The housing of a three-jaw air gripper, 3,000 a year. Heights run from the jaw face, bearings from jaw 1.

- Jaws at 0, 120 and 240°, sliding 8 mm, closed ends at radius 32.5: tip 7.98 wide, wings 16 wide at 5.02 to 9.98 high, root 10 wide up to 15. Each takes 98 N, 33 mm below the face.
- Cam, 32.5 across with 6 mm lobes, moving between 0.3 and 18.8; stem above, 9.955 mm once chromed.
- Piston, 31.9 mm, between 27 and 47.5, at 0.6 MPa.
- Cap, 34 × 4, under a 1.5 mm DIN 472 ring.
- End plate, 32.5 × 1.52, flush; three M2 on a 25 circle, between jaws.
- Adapter at 55: 34 spigot, 2 high; on a 44 circle, M4 screws into the housing at the jaws, through it between them, 3 mm pins at 22.5 and 202.5°.
- Two M5 air fittings; switch grooves, mouth 5, inside 6.4.

The section hardly changes along the length, apart from the arms, so I extrude it in 6061-T6: a round core, three 24 mm arms and four switch grooves. At 3,000 a year this saves milling undercut grooves. The arms are turned away above 19.5 mm, which wastes some metal.

The bores are turned on one axis. A 7.8 mm wall between cam and piston guides the stem and holds its seal. One 34.05 mm diameter takes cap and spigot.

The jaw guides are cross-shaped. They fit closely on the tip's flanks and the wings' faces, and leave 0.3 mm at each wing end, so no direction is guided twice. Hard anodising protects the slides and bore from wear. The guides are cut 0.045 mm over the jaw: 0.025 for the coat and 0.02 to run.

Both ports sit at the back, 20° either side of the rear mounting hole, with 1.5 mm drillings into the two ends of the bore.

CAD program (build123d, mm):

```python
"""Body."""

from math import sqrt
from build123d import *

JAWS = 3
JAW_BEARINGS = [360 / JAWS * k for k in range(JAWS)]
BETWEEN_JAWS = 180 / JAWS
ANODISE = 0.025  # half of it grows outward, so it closes a hole or slot by its thickness
RUNNING_PLAY = 0.02  # of jaws and stem in the body, once coated
HEIGHT = 58
JAW_PROUD = 3
BODY_H = HEIGHT - JAW_PROUD
BODY_D = 52
SKIN_D = 53  # as extruded, between the arms
ARM_D, ARM_W, ARM_H = 70, 24, 19.5
ARM_STOCK = 1  # turning stock on the extruded arms' ends
ARM_FILLET = 2
ARM_BEVEL_W, ARM_BEVEL_H = 2.2, 1.5
NOSE_R = 0.4  # root of the turned shoulder
EDGE = 0.3
GROOVE_SPREAD = 20
GROOVED_HOLES, REAR_HOLE = (BETWEEN_JAWS, -BETWEEN_JAWS), 180
GROOVE_MOUTH, GROOVE_W = 5, 6.4
GROOVE_FLOOR, GROOVE_LIP = 20, 24  # from the axis
GROOVE_FLOOR_R, GROOVE_LIP_R = 0.8, 1
MOUNT_PCD = 44
MOUNT_THREAD, MOUNT_THREAD_L = 4, 6
MOUNT_HOLE_D, MOUNT_SEAT_D = 4.5, 8  # for ISO 4762 M4
MOUNT_SEAT_DEPTH = 8
SCALLOP_D = 14  # widens the seat, and clears the land between two grooves
SCALLOP_AT = (MOUNT_PCD - MOUNT_SEAT_D + SCALLOP_D) / 2
RECESS_D, RECESS_DEPTH = 34.05, 2  # centring recess, 34 H9 once anodised
DOWEL_D, DOWEL_DEPTH, DOWEL_SLOT_L, DOWEL_BEARING = 3.03, 3, 4, 22.5  # 3 H9 once anodised, for ISO 2338 pins
DOWEL_PILOT = (2.8, 4)  # diameter and depth before reaming
PORT_THREAD, PORT_THREAD_L = 5, 5
PORT_SEAT_D, PORT_SEAT_DEPTH, PORT_DRILLING_D = 9, 0.5, 1.5
PORT_SPREAD, OPENING_PORT_Z, CLOSING_PORT_Z = 20, 46, 28
PORTS = {"opening": (REAR_HOLE - PORT_SPREAD, OPENING_PORT_Z), "closing": (REAR_HOLE + PORT_SPREAD, CLOSING_PORT_Z)}
BORE = 32
BORE_FLOOR = 27
LEAD_L, LEAD_W = 1.2, 0.4  # lead-in for the seals
RING_T, RING_GROOVE_D, RING_GROOVE_W = 1.5, 35.7, 1.6  # DIN 472 for a 34 bore
RING_GROOVE_Z = BODY_H - RECESS_DEPTH - RING_GROOVE_W
RING_LEAD_L = 0.6  # eases the cap gasket past the groove's inner edge
RING_Z = BODY_H - RECESS_DEPTH - RING_T  # the air holds cap and ring against the groove's outer wall
CAP_T = 4
CAP_FLOAT = 0.2  # the cap sinks so far to its shoulder, which lets the ring in
CAP_Z = RING_Z - CAP_T
CAP_SEAT_Z = CAP_Z - CAP_FLOAT
STEM_HOLE_D = 10
CHAMBER_D, CHAMBER_H = 20, 19.2
LOBE_POCKET_W, LOBE_POCKET_REACH = 7.5, 19
ROD_GLAND = (13.2, 2.5)
ROD_SEAL_LAND = 1.2  # over the seal; the long land lies under it, next to the wedge
ROD_SEAL_Z = BORE_FLOOR - ROD_SEAL_LAND - ROD_GLAND[1] / 2
TIP_W = 7.98
WING_Z = 8
WING_T = 5
GUIDE_PLAY = ANODISE + RUNNING_PLAY  # on tip and wings
GUIDE_TIP_W, GUIDE_WING_W, GUIDE_ROOT_W, GUIDE_H = TIP_W + GUIDE_PLAY, 16.6, 10.4, 15.6
GUIDE_WING_Z = WING_Z - JAW_PROUD
GUIDE_OPENINGS = [(GUIDE_TIP_W, 0, GUIDE_WING_Z + WING_T), (GUIDE_WING_W, GUIDE_WING_Z, GUIDE_WING_Z + WING_T),
                  (GUIDE_ROOT_W, GUIDE_WING_Z + WING_T / 2, GUIDE_H)]  # width, from, to
PLATE_SEAT_D, PLATE_SEAT_DEPTH = 33, 1.6
SCREW_PCD = 25
SCREW_D = 2
SCREW_THREAD_L = 4.6
PITCH = {2: 0.4, 4: 0.7, 5: 0.8}  # ISO metric coarse
TAP_ROOM = 2  # pitches of core hole under a blind thread
MOUTH = 0.2  # chamfer at the mouth of a hole


def core_hole(d, length):
    """Diameter and depth of the drilled hole for a blind thread."""
    return d - PITCH[d], length + TAP_ROOM * PITCH[d]


def tapped_holes(d, length, angle=90):
    """Blind threads with chamfered mouths, at the current locations."""
    core, depth = core_hole(d, length)
    CounterSinkHole(d / 2, d / 2 + MOUTH, length, angle)
    Hole(core / 2, depth)


def body_profile():
    """The extruded section: a round core, three arms and four switch grooves."""
    with BuildSketch() as profile:
        with PolarLocations(0, JAWS):
            Rectangle(ARM_D, ARM_W, align=(Align.MIN, Align.CENTER))
        Circle(ARM_D / 2 + ARM_STOCK, mode=Mode.INTERSECT)
        Circle(SKIN_D / 2)
        on_skin = lambda v: abs(v.center().length - SKIN_D / 2) < 0.01
        fillet([v for v in profile.vertices() if on_skin(v)], ARM_FILLET)
        fillet([v for v in profile.vertices() if v.center().length > ARM_D / 2], ARM_STOCK / 2)
        grooves = [hole + side * GROOVE_SPREAD for hole in GROOVED_HOLES for side in (-1, 1)]
        with Locations(*[Rot(0, 0, a) * Pos(GROOVE_FLOOR, 0) for a in grooves]):
            RectangleRounded(GROOVE_LIP - GROOVE_FLOOR, GROOVE_W, GROOVE_FLOOR_R, align=(Align.MIN, Align.CENTER), mode=Mode.SUBTRACT)
            with Locations((GROOVE_FLOOR_R, 0)):
                Rectangle(SKIN_D / 2 - GROOVE_FLOOR, GROOVE_MOUTH, align=(Align.MIN, Align.CENTER), mode=Mode.SUBTRACT)
        mouths = [Vector(SKIN_D / 2, 0).rotate(Axis.Z, a) for a in grooves]
        fillet([v for v in profile.vertices() if on_skin(v) and any((v.center() - m).length < GROOVE_W / 2 for m in mouths)], GROOVE_LIP_R)
    return profile.sketch


def arm_end(y, under=0):
    """How far an arm's curved end reaches at y from its middle, or a layer under that end."""
    return sqrt((ARM_D / 2 - under) ** 2 - y ** 2)


def mouth_flare(width, low, high):
    """What the lead-in chamfer takes away round one opening of a guide, on its arm's end."""
    x, y, r, out = arm_end(width / 2, EDGE), width / 2, ARM_D / 2 - EDGE, WING_T / 2
    with BuildPart() as flare:
        with BuildSketch():
            Polygon((x, -y), (x + out, -y - out), (x + out, y + out), (x, y), align=None)
        extrude(amount=ARM_H)
        with BuildSketch(Plane.XZ):
            Polygon((r, low), (r + out, low - out), (r + out, high + out), (r, high), align=None)
        revolve(axis=Axis.Z, mode=Mode.INTERSECT)
    return flare.part


section, flares = body_profile(), [mouth_flare(*opening) for opening in GUIDE_OPENINGS]
with BuildPart() as body:
    extrude(section, amount=BODY_H)

    # Turned outside: round part, arm ends and their bevel
    with BuildSketch(Plane.XZ) as outside:
        Polygon((0, 0), (ARM_D / 2 - ARM_BEVEL_W, 0), (ARM_D / 2, ARM_BEVEL_H), (ARM_D / 2, ARM_H - EDGE), (ARM_D / 2 - EDGE, ARM_H),
                (BODY_D / 2, ARM_H), (BODY_D / 2, BODY_H - EDGE), (BODY_D / 2 - EDGE, BODY_H), (0, BODY_H), align=None)
        fillet(outside.vertices().sort_by_distance((BODY_D / 2, ARM_H, 0))[0], NOSE_R)
    revolve(axis=Axis.Z, mode=Mode.INTERSECT)
    corners = [Vector(arm_end(ARM_W / 2), side * ARM_W / 2, ARM_H / 2).rotate(Axis.Z, a) for a in JAW_BEARINGS for side in (-1, 1)]
    chamfer([body.edges().sort_by_distance(corner)[0] for corner in corners], EDGE)

    # Plate seat, cam chamber, stem guide, cylinder and cap seat
    with BuildSketch(Plane.XZ):
        Polygon((0, 0), (PLATE_SEAT_D / 2 + EDGE, 0), (PLATE_SEAT_D / 2, EDGE), (PLATE_SEAT_D / 2, PLATE_SEAT_DEPTH),
                (CHAMBER_D / 2 + EDGE, PLATE_SEAT_DEPTH), (CHAMBER_D / 2, PLATE_SEAT_DEPTH + EDGE), (CHAMBER_D / 2, CHAMBER_H),
                (STEM_HOLE_D / 2 + EDGE, CHAMBER_H), (STEM_HOLE_D / 2, CHAMBER_H + EDGE), (STEM_HOLE_D / 2, BORE_FLOOR),
                (BORE / 2, BORE_FLOOR), (BORE / 2, CAP_SEAT_Z - LEAD_L), (BORE / 2 + LEAD_W, CAP_SEAT_Z), (RECESS_D / 2, CAP_SEAT_Z),
                (RECESS_D / 2, RING_GROOVE_Z - RING_LEAD_L), (RECESS_D / 2 + EDGE, RING_GROOVE_Z), (RECESS_D / 2, RING_GROOVE_Z),
                (RECESS_D / 2, BODY_H - LEAD_W), (RECESS_D / 2 + LEAD_W, BODY_H), (0, BODY_H), align=None)
        with Locations((0, ROD_SEAL_Z)):
            Rectangle(ROD_GLAND[0] / 2, ROD_GLAND[1], align=(Align.MIN, Align.CENTER))
        with Locations((0, RING_GROOVE_Z)):
            Rectangle(RING_GROOVE_D / 2, RING_GROOVE_W, align=(Align.MIN, Align.MIN))
    revolve(axis=Axis.Z, mode=Mode.SUBTRACT)

    # Cross-shaped jaw guides, chamfered round their mouths
    with BuildSketch(*[Plane.YZ.rotated((0, 0, a)) for a in JAW_BEARINGS]):
        lip = GUIDE_TIP_W / 2
        Polygon((0, 0), (lip + EDGE, 0), (lip, EDGE), (lip, GUIDE_WING_Z - EDGE), (lip + EDGE, GUIDE_WING_Z), (0, GUIDE_WING_Z), align=None)
        mirror(about=Plane.YZ)
        with Locations((0, GUIDE_WING_Z)):
            Rectangle(GUIDE_WING_W, WING_T, align=(Align.CENTER, Align.MIN))
            Rectangle(GUIDE_ROOT_W, GUIDE_H - GUIDE_WING_Z, align=(Align.CENTER, Align.MIN))
    extrude(amount=ARM_D / 2, mode=Mode.SUBTRACT)
    with PolarLocations(0, JAWS):
        for flare in flares:
            add(flare, mode=Mode.SUBTRACT)

    # Room for the cam's lobes
    with BuildSketch():
        with PolarLocations(LOBE_POCKET_REACH / 2, JAWS):
            SlotOverall(LOBE_POCKET_REACH, LOBE_POCKET_W)
    extrude(amount=CHAMBER_H, mode=Mode.SUBTRACT)

    # Through holes, with screw seats that open outward
    with BuildSketch():
        with PolarLocations(MOUNT_PCD / 2, 1, REAR_HOLE):
            Circle(MOUNT_SEAT_D / 2)
            Rectangle(MOUNT_SEAT_D, MOUNT_SEAT_D, align=(Align.MIN, Align.CENTER))
        with Locations(*[Rot(0, 0, a) * Pos(SCALLOP_AT, 0) for a in GROOVED_HOLES]):
            Circle(SCALLOP_D / 2)
    extrude(amount=MOUNT_SEAT_DEPTH, mode=Mode.SUBTRACT)
    with Locations((0, 0, BODY_H)):
        with PolarLocations(MOUNT_PCD / 2, JAWS, BETWEEN_JAWS):
            CounterSinkHole(MOUNT_HOLE_D / 2, MOUNT_HOLE_D / 2 + MOUTH, BODY_H, 90)

        # Mounting threads, dowel hole and locating slot
        with PolarLocations(MOUNT_PCD / 2, JAWS):
            tapped_holes(MOUNT_THREAD, MOUNT_THREAD_L)
        with PolarLocations(MOUNT_PCD / 2, 1, DOWEL_BEARING + 180):
            CounterSinkHole(DOWEL_D / 2, DOWEL_D / 2 + MOUTH, DOWEL_DEPTH, 90)
            Hole(DOWEL_PILOT[0] / 2, DOWEL_PILOT[1])
    with BuildSketch(Plane.XY.offset(BODY_H)):
        with PolarLocations(MOUNT_PCD / 2, 1, DOWEL_BEARING):
            SlotOverall(DOWEL_SLOT_L, DOWEL_D)
    extrude(amount=-DOWEL_DEPTH, mode=Mode.SUBTRACT)

    # Threads for the end plate
    with Locations(Pos(0, 0, PLATE_SEAT_DEPTH) * Rot(180, 0, 0)):
        with PolarLocations(SCREW_PCD / 2, JAWS, BETWEEN_JAWS):
            tapped_holes(SCREW_D, SCREW_THREAD_L)

    # Air ports, each with a drilling into its end of the bore
    with Locations(*[Rot(0, 0, a) * Pos(BODY_D / 2 - PORT_SEAT_DEPTH, 0, z) * Rot(0, 90, 0) for a, z in PORTS.values()]):
        Cylinder(PORT_SEAT_D / 2, 2 * PORT_SEAT_DEPTH, align=(Align.CENTER, Align.CENTER, Align.MIN), mode=Mode.SUBTRACT)
        tapped_holes(PORT_THREAD, PORT_THREAD_L)
        Hole(PORT_DRILLING_D / 2, (BODY_D - BORE) / 2)

result = body.part
```
